- A mast with a round disc on top, fixed to a desk robot's head. It is there for looks, but gets knocked.
- Datum: floor of its socket, on the mast's axis, z up, mm.
- Socket: 16.8 across and 1.2 deep, in a flat roof 2.5 thick. A 3 mm thread-forming screw, 10 long, comes up through its centre, with its head 2.5 below the datum.
- In the socket's floor, a ring groove of 5.5 mean radius, 2.6 wide and 0.5 deep, is free.
- Top: at most z 64.2; the disc about 40 across. A flat lid, 36.6 across and 2 thick, closes it.
- Load: 30 N sideways at z 56.7.
- Indoors, white, 1,500 a year.

A solid mast would sink and warp as it cools, and its weight would sit at the highest point of the robot. So I mould it hollow in ABS with 2 mm walls. The core comes out through the disc, and the lid covers the opening in a rebate 36.8 mm across.

The post is 64.2 mm long. It measures 16.5 mm at the foot and widens upward by 0.6° a side, so the core draws while the mast still looks straight. The disc is 39 mm across and 15 mm high.

The knock makes 30 x 54.7 = 1,640 N mm just above the foot's floor, about 5.5 MPa in the tube. The screw is the harder case: the post pries about the edge of its foot, 7.85 mm from the axis, and pulls the screw with about 220 N. It therefore gets a central boss with a pilot hole 7.6 mm deep. The mould is fed under the foot, where the groove makes room for the stub and the socket hides it.

The model, in CadQuery:

```python
"""Post. Post and disc, hollow and closed on top by the cap; its foot stands on z = 0."""

import math
import cadquery as cq

DRAFT = 1
LEAST_DRAFT = 0.6
LEAD_IN = 0.4
PILOT_D, PILOT_L, BOSS_D = 2.3, 7.6, 6.2  # for thread-forming screws of 3 mm
ROOT_R = 0.8
HEAD_TOP = 155
POST_FOOT_D, DISC_D, DISC_H, HEIGHT = 16.5, 39, 15, 218  # with its draft, the post is 17 across half way up
POST_FOOT, POST_WALL, CAP_RIM = 1.2, 2, 1.1
POST_L = HEIGHT - HEAD_TOP + POST_FOOT


def run(height, angle=DRAFT):
    """How far a drafted face leans over a height."""
    return height * math.tan(math.radians(angle))


def turned(*points):
    """A half section of (radius, z) corners, revolved about z."""
    return cq.Workplane("XZ").polyline(points).close().revolve(360, (0, 0), (0, 1))


def peg(d, z0, z1, angle=DRAFT):
    """A round boss or core, d across at its tip z1, that grows toward its root z0."""
    return turned((0, z0), (d / 2 + run(abs(z1 - z0), angle), z0), (d / 2, z1), (0, z1))


def pilot_hole(depth=PILOT_L):
    """The room of a cored pilot hole that runs up from z = 0, with its lead-in."""
    r, lean = PILOT_D / 2, run(depth / 2, LEAST_DRAFT)
    return turned((0, 0), (0, depth), (r - lean, depth), (r + lean, LEAD_IN), (r + LEAD_IN, 0))


def post_form(wall=0):
    """The outer form of post and disc, or what lies inside their wall."""
    stem = peg(POST_FOOT_D - 2 * wall, POST_L - DISC_H + wall, wall, LEAST_DRAFT)
    disc = peg(DISC_D - 2 * wall - 2 * run(DISC_H - wall), POST_L, POST_L - DISC_H + wall)
    return stem.union(disc)


def edges_at(z):
    """Selects the edges that lie level at height z."""
    return cq.selectors.BoxSelector((-DISC_D, -DISC_D, z - 0.1), (DISC_D, DISC_D, z + 0.1), boundingbox=True)


result = (
    post_form()
    .faces("<Z").edges().chamfer(LEAD_IN)
    .cut(post_form(POST_WALL))
    .cut(peg(DISC_D - 2 * CAP_RIM, POST_L, POST_L - POST_WALL))
    .union(peg(BOSS_D, POST_WALL, PILOT_L))
    .edges(edges_at(POST_WALL)).fillet(ROOT_R)
    .edges(edges_at(POST_L - DISC_H + POST_WALL)).fillet(ROOT_R)
    .cut(pilot_hole())
)
```
